- This shaft grips 2.85 mm plastic filament and drives it down into a printer's hot end.
- Distances run along the shaft from the seat in its drive gear (0).
- Gear: 8.2 mm bore behind the seat, and in front of it a hexagon pocket, 13.2 mm across flats and 6 deep, which gives the torque.
- Two 608 ball bearings, 8 mm bore: at 11.7 to 18.7 and 31.7 to 38.7. Between them, shoulders in the plastic housing hold their outer rings apart; nothing lies between the inner rings. The gear, spacers and both inner rings must be held together endways.
- Filament: crosses at 25.7, square to the shaft, its centre 5 mm from the shaft's axis. A roller presses it on with 107 N.
- It must push with up to 60 N, keep the filament centred and not clog at once with shavings.
- Wanted: 150 a year.

The gear's pocket asks for a 13 mm hexagon, so I turn the bolt from hexagon bar and leave the head, 5.3 mm high, at full width. Stainless 303 cuts well. The shank is 7.98 mm, a slip fit in the bearings, and 50 mm long, with M8 on the last 13 mm for a washer and lock nut that close the stack. The nut's pull runs through the balls to the housing's shoulders, so it is tightened only until the end play is gone.

At 25.7 mm I make a round groove of 2 mm radius, 7 mm across at its throat, both over the finished teeth. It wraps the filament and keeps it centred; on a plain cylinder it would wander. A convex knurl rolls 22 teeth into it, 0.45 mm deep with 90° flanks, open enough to brush out. Rolling lifts the metal between the dents by about 0.2 mm, so the groove is first turned to 2.2 mm radius and 6.6 mm across. It raises the groove's rims too, and these must slip through a bearing, so the shank is turned to its 7.98 mm after rolling.

The core under the teeth is 6.1 mm. Pinch and push together make 123 N between bearings 20 mm apart, so the stress is 123 × 10.5 × 9.5 / 20 / 22.3 = 28 MPa, far below yield.

CAD program (FreeCAD, mm):

```python
"""Hobbed bolt. The head bears on z = 0 and the shank points to -z."""

import math
import FreeCAD as App
import Part
from FreeCAD import Vector

BODY_D = 28
FILAMENT_Y = BODY_D / 2
HUB_FLOOR = 8.5
SHIMS = 2  # washers that bring the bolt's teeth onto the filament
WASHER = {3: (3.2, 7, 0.5), 4: (4.1, 8, 0.5), 8: (8.4, 16, 1.6)}  # bore, outside, thickness
WHEEL_Y = BODY_D + SHIMS * WASHER[8][2]
BOLT_D = 8
BOLT_L = 50
BOLT_FLATS = 13
BOLT_HEAD = 5.3
BOLT_FIT = 0.02
BOLT_CHAMFER = 0.8
BOLT_Y = WHEEL_Y + HUB_FLOOR
HOB_D, HOB_R, HOB_TEETH, HOB_TOOTH = 7, 2, 22, 0.45  # the toothed groove: its throat and radius over the crests, and the teeth's number and depth
HOB_Z = FILAMENT_Y - BOLT_Y


def hexagon(flats, z):
    corner = flats / math.sqrt(3)
    points = [Vector(corner * math.cos(math.radians(60 * i)), corner * math.sin(math.radians(60 * i)), z) for i in range(6)]
    return Part.Face(Part.makePolygon(points + points[:1]))


def turned(profile):
    """A solid about z from (radius, z) points."""
    points = [Vector(x, 0, z) for x, z in profile]
    face = Part.Face(Part.makePolygon(points + points[:1]))
    return Part.makeSolid(face.revolve(Vector(0, 0, 0), Vector(0, 0, 1), 360))


def hex_head(flats, foot, top):
    """A hexagon from z = foot to top, its top corners bevelled at 30 degrees."""
    r, corner = flats / 2, flats / math.sqrt(3) + 0.01
    drop = (corner - r) * math.tan(math.radians(30))
    head = hexagon(flats, foot).extrude(Vector(0, 0, top - foot))
    return head.common(turned([(0, foot), (corner, foot), (corner, top - drop), (r - 0.1, top), (0, top)]))


r, journal, wheel = BOLT_D / 2, (BOLT_D - BOLT_FIT) / 2, HOB_R + HOB_TOOTH
bolt = hex_head(BOLT_FLATS, 0, BOLT_HEAD)
shank = turned([(0, -BOLT_L), (r - BOLT_CHAMFER, -BOLT_L), (journal, BOLT_CHAMFER - BOLT_L), (journal, 0), (0, 0)])
bolt = bolt.fuse(shank).removeSplitter()

# a round groove wraps and centres the filament; its 90 degree teeth have crests 0.1 wide
groove = Part.makeTorus(HOB_D / 2 + HOB_R, HOB_R, Vector(0, 0, HOB_Z))
# the torus's seam lies in a gap, so that it splits no crest
bolt = bolt.cut(groove.rotated(Vector(0, 0, 0), Vector(0, 0, 1), 180 / HOB_TEETH))

cutter = turned([(0, -1), (wheel - 1, -1), (wheel, 0), (wheel - 1, 1), (0, 1)])
upright = App.Placement(Vector(HOB_D / 2 + HOB_R, 0, 0), App.Rotation(Vector(1, 0, 0), 90))
gaps = []
for i in range(HOB_TEETH):
    turn = App.Placement(Vector(0, 0, HOB_Z), App.Rotation(Vector(0, 0, 1), (180 + 360 * i) / HOB_TEETH))
    gaps.append(cutter.transformed((turn * upright).toMatrix()))
bolt = bolt.cut(gaps)

result = bolt
Part.show(result)
```
